Each leg of a small dancing figure slides on two fixed pins; this is the pin. Four go into a figure, which makes 200,000 a year.

Datum: the outer face of the front wall, measured to the rear.

- The front wall is plastic, 2.1 mm thick, with a 2.76 mm hole that must hold the pin for good.
- The rear wall spans 26.3 to 28.4 mm and has a 2.65 mm hole.
- The leg's slide is 14 mm long with 2.7 mm holes. It bears on two cheeks, 2.4 mm thick, at its ends, and moves 4 mm each way from 13.6 mm.
- A knock on the foot pushes the slide sideways with 64 N.
- The pin is put in by hand from the front, through all three parts, without a jig.
- Grease, indoor air.

Bending decides the thickness. The 64 N reaches the pin through the two cheeks, 32 N each. At the worst place of the stroke that makes about 223 N mm. A 2.5 mm shank sees 223 / 1.53 = 145 MPa; a 2 mm one would see 284 MPa, too close to yield for soft steel.

The form is a wire with a head, so it is cold headed, which suits 200,000 a year. A knurled neck of 2.8 mm bites into the front wall, and a 4 mm head stops it at depth. The neck is thicker than the shank, so the shank passes the front wall freely before the knurl bites.

The shank keeps its full diameter to 28.4 mm, right through the rear wall. Beyond that a 0.9 mm point, tapering to 1.4 mm, finds each hole on the way in. Nickel plating protects the running surface.

The part in CadQuery (millimetres):

```python
"""Guide pin."""

import cadquery as cq

LEAD_IN = 0.3
GUIDE_D = 2.5
GUIDE_HEAD_D, GUIDE_HEAD_H, GUIDE_NECK_D = 4, 0.9, 2.8
GUIDE_POINT_D = 1.4
GUIDE_POINT_L = 0.9
WING_T = 2.1
WING_Y = (-13.6, 14.8)
GUIDE_L = WING_Y[1] - WING_Y[0] + GUIDE_POINT_L


def guide_profile():
    """The guide pin's (r, z), from its tip to its head, which bears on z = 0."""
    shank, neck, head, knee = GUIDE_D / 2, GUIDE_NECK_D / 2, GUIDE_HEAD_D / 2, LEAD_IN - WING_T
    return [(0, -GUIDE_L), (GUIDE_POINT_D / 2, -GUIDE_L), (shank, GUIDE_POINT_L - GUIDE_L), (shank, -WING_T), (neck, knee), (neck, 0),
            (head, 0), (head, GUIDE_HEAD_H - LEAD_IN), (head - LEAD_IN, GUIDE_HEAD_H), (0, GUIDE_HEAD_H)]


# The knurl on the neck is rolled on and stands proud of it; it is drawn plain
result = (
    cq.Workplane("XZ")
    .polyline(guide_profile())
    .close()
    .revolve(360, (0, 0, 0), (0, 1, 0))
)
```
